Two ball bearings, 12 x 28 x 8, carry a small gear shaft in a robot's wrist, with 29 mm between their facing sides. Something has to pass the clamping force of the M4 class 12.9 screw in the shaft's end from one inner ring to the other, and touch nothing else. The inner rings measure about 17 mm outside, the shaft 12.01 at its seats, and the housing bore round it is 22. It turns with the shaft in grease. Each robot has two such shafts, so 1,600 are needed a year.

The job is a plain sleeve in compression, drilled, turned and faced from C45 bar. Its length is the 29 mm between the rings.

The 16 mm outside stays below the 17 mm inner rings, so the faces cannot rub on seals or outer rings, and it leaves 3 mm to the housing. The bore is 12.1, which slides over the 12.01 mm seats by hand.

With 0.5 mm chamfers on all edges, each end face still has 42 mm². A fully tightened M4 screw pulls about 7 kN, so the pressure is about 170 MPa, which C45 carries. It needs no coating, since it lives in grease.

The model, in build123d:

```python
"""Bearing spacer."""

import math
from typing import NamedTuple
from build123d import *

class Via(NamedTuple):
    """In an outline: the middle of an arc between its neighbours."""
    u: float
    v: float


LEAD_IN, RAMP = 0.5, 1.5


class Turned(NamedTuple):
    """A stepped round piece from z = 0 up: (diameter, where it ends) outside and inside."""
    outer: list
    inner: list = []

    @property
    def length(self):
        return self.outer[-1][1]


BEARING_SPACER = Turned([(16, 29)], [(12.1, 29)])


def shape_of(outline):
    """The face inside an outline of corners (u, v), rounded corners (u, v, radius) and arcs (Via)."""
    path = []
    for before, p, after in zip(outline[-1:] + outline[:-1], outline, outline[1:] + outline[:1]):
        if len(p) == 2:
            path.append(p)
            continue
        corner = Vector(p[:2])
        a, b = ((Vector(q[:2]) - corner).normalized() for q in (before, after))
        half = math.acos(a.dot(b)) / 2
        start, end = (corner + way * (p[2] / math.tan(half)) for way in (a, b))
        middle = corner + (a + b).normalized() * (p[2] / math.sin(half) - p[2])
        path += [(start.X, start.Y), Via(middle.X, middle.Y), (end.X, end.Y)]
    with BuildSketch() as sketch:
        with BuildLine():
            for p, q, r in zip(path, path[1:] + path[:1], path[2:] + path[:2]):
                if isinstance(q, Via):
                    ThreePointArc(p, tuple(q), r)
                elif not isinstance(p, Via):
                    Line(p, q)
        make_face()
    return sketch.face()


def spun(profile, place=Location()):
    """An outline of (radius, z) revolved about the z of a place."""
    with BuildPart() as part:
        revolve(Plane.XZ * shape_of(profile), Axis.Z)
    return part.part.moved(place)


def stepped(steps, way, open_end=True):
    """(radius, z) along a list of steps, with a lead-in on every outside corner. way: 1 on a shaft, -1 in a bore."""
    points, start = [], 0
    for k, (d, end) in enumerate(steps):
        r = d / 2
        rise = [way * (d - steps[n][0]) / 2 if 0 <= n < len(steps) else (1 if n < 0 or open_end else -1) for n in (k - 1, k + 1)]
        (a, run_in), (b, run_out) = ((LEAD_IN, LEAD_IN) if h >= LEAD_IN else (h, RAMP) for h in rise)
        points += [(r - way * a, start), (r, start + run_in)] if a > 0 else [(r, start)]
        points += [(r, end - run_out), (r - way * b, end)] if b > 0 else [(r, end)]
        start = end
    return list(dict.fromkeys((round(r, 4), z) for r, z in points))


piece = BEARING_SPACER

through = bool(piece.inner) and piece.inner[-1][1] == piece.length
axis = [] if through else [(0, piece.length), (0, piece.inner[-1][1] if piece.inner else 0)]

result = spun(stepped(piece.outer, 1) + axis + stepped(piece.inner, -1, through)[::-1])
```
